Two uprights hold the fixed bridge of a dispensing machine above its stone bed, and at 120 machines a year that makes 240. Each stands centred on a 148 x 210 mm steel foot plate, between four M10 screws on a 116 x 160 mm pattern, and has a 30 mm vent hole below it. It meets the underside of a 100 mm wide steel tube beam 210 mm higher. A loaded table passes with its edge 130 mm from the column's axis. The X drive can push along the beam with 860 N, shared by both columns, 310 mm above the foot plates; dots must land within 0.2 mm, so sway matters more than strength.

I choose 100 x 100 x 8 mm square tube in S235. It is as wide as the beam, so the side walls line up. The beam's lower corners are rounded to 12 mm, so above the column's front and rear walls the square cut leaves a groove, 0.7 mm high at the inner face and 12 mm at the outer. It must be filled with weld, which then carries straight down.

Its second moment is about 3.9 x 10⁶ mm⁴. With 430 N acting 310 mm up, a free-standing column moves about 0.003 mm at its top, and the beam that ties the pair reduces this further. A 60 x 60 x 4 mm tube would move nine times as much. Stress is only a few MPa and decides nothing.

The sides stay 80 mm clear of the table, and the screw heads lie outside the tube's corners. Both ends are sawn square at 210 mm and welded. The faces that must be true are milled on the feet afterwards, so the saw cut needs no finishing.

The part in CadQuery (millimetres):

```python
"""Column, lying along x with the origin at its mid-length; in the machine it stands upright."""

import cadquery as cq

BED_Z = 667
COLUMN = 100
BEAM = (1300, 100, 200)
BEAM_WALL = 8
BEAM_R = 12
COLUMN_FOOT = (148, 210, 13)
X_AXIS_Z = 990

COLUMN_L = X_AXIS_Z - BEAM[2] / 2 - BED_Z - COLUMN_FOOT[2]


def tube(w, h, wall, length, r):
    """A length of hollow section along x."""
    outer = cq.Workplane("XY").box(length, w, h).edges("|X").fillet(r)
    bore = cq.Workplane("XY").box(length, w - 2 * wall, h - 2 * wall).edges("|X").fillet(r - wall)
    return outer.cut(bore)


column = tube(COLUMN, COLUMN, BEAM_WALL, COLUMN_L, BEAM_R)

result = column
```
